A 33 kg battery slides into a steel tray and is kept there by one screw at each side. This part receives that screw. Dimensions are from the screw's axis.

- The battery's ear is 2 mm thick and lies flat on the part's front. An M6 × 12 screw passes through it.
- The tray's side wall is 2 mm steel sheet, with its outer face 9 mm to one side. The part is fixed to it for good.
- A flange of the tray lies 17 mm above.
- Allow a pull of 162 N along the screw, half the battery's weight, for a knock to the vehicle.
- The screw is undone at every battery exchange.
- Two per vehicle make 120 a year.

Two millimetres of sheet cannot hold a thread that is used at every battery exchange, so a small block gives it depth. It is 8 mm thick, which is eight turns of M6. The screw has 10 mm left behind the ear and comes 2 mm out of the back, so it never bottoms.

The block is 18 mm wide, with the thread in the middle, so its side meets the tray wall 9 mm from the axis. Its height of 26 mm gives a long weld on the thin wall and stays 4 mm below the flange. A pull of 162 N is small for both thread and weld.

It is laser cut from S235 plate like the tray, and tapped after welding so that heat does not distort the thread.

The model, in OpenSCAD:

```openscad
// Drawer lug.

$fn = 96;

ear_size = [18, 26];
lug_t = 8;
hole_r = 3;
eps = 0.01;

module drawer_lug() {
    linear_extrude(lug_t)
        difference() {
            square(ear_size, center = true);
            circle(hole_r);
        }
}

drawer_lug();
```
